A chest belt keeps a patient's trunk upright in a gait trainer. The belt comes round from the back, and a separate wing on each side of the chest completes it. Design the wing.

- Back belt: 110 mm high and 5 mm thick, its sides 390 mm apart. Each end has a hook tab 50 mm long that closes on the wing's outside.
- In front, a flap 210 mm long bridges both wings, half on each.
- Loop tape, 100 mm high and 1.5 mm thick when closed, covers the wing's outside.
- A shoulder strap is sewn on 125 mm from the middle of the chest.
- Chest girths: 830 to 1,000 mm, over clothing.
- Pull: 100 N along each wing as the patient slumps forward.
- 200 a year; one pattern for left and right.

The wing has to offer a long landing for the belt's tab, since that is where the girth is set. I make it from padded fabric 5 mm thick, laser-cut and shaped over a form. It is 110 mm high, like the belt, which leaves 5 mm of cloth above and below the tape.

It starts 10 mm from the middle of the chest, runs flat across the front, turns on a 65 mm radius and goes 87 mm back along the ribs, inside the belt's end. That is about 300 mm of strip.

The front flap covers the first 95 mm. The remaining 208 mm lets a 50 mm tab move by nearly 160 mm on each side. On the smallest chests the tab lies partly over the sewn shoulder strap, and its hold there is to be tested. The tab's 50 × 100 mm on the tape carries 100 N at 0.02 N/mm².

The outline is a plain rectangle without holes, so the same piece turned over serves the other side.

CAD program (OpenSCAD, mm):

```openscad
// Belt wing, the left one: x runs outward from the middle of the chest, -y forward, and z = 0 is at half height.
//
// The origin lies inside the gait trainer's frame, 468 behind the middle of the cloth across the chest.

$fn = 192;

TAPE_T = 1.5;  // hook and loop, closed
BELT_H = 110;
BELT_T = 5;
BELT_HALF = 195;
BELT_FRONT = -468;
BELT_TAB = [50, 120];
BELT_TAB_Y = -371;
WING_R = 65;  // to the middle of the strip
WING_LAP = 80;

BELT_END = BELT_TAB_Y - BELT_TAB[0] / 2;
x = BELT_HALF - BELT_T - TAPE_T;
y = BELT_FRONT;

// Points of the corner's arc with radius r, between the angles from and to.
function bend(r, from, to) =
    let (n = $fn / 4)
    [for (i = [0:n])
        let (a = from + (to - from) * i / n)
        [x - WING_R + r * cos(a), y + WING_R + r * sin(a)]];

// The edge view of a strip t thick, from the chest round the corner to the end of the lap.
module strip(t) {
    polygon(concat(
        [[10, y - t / 2]],
        bend(WING_R + t / 2, -90, 0),
        [[x + t / 2, BELT_END + WING_LAP], [x - t / 2, BELT_END + WING_LAP]],
        bend(WING_R - t / 2, 0, -90),
        [[10, y + t / 2]]
    ));
}

linear_extrude(BELT_H, center = true)
    strip(BELT_T);
```
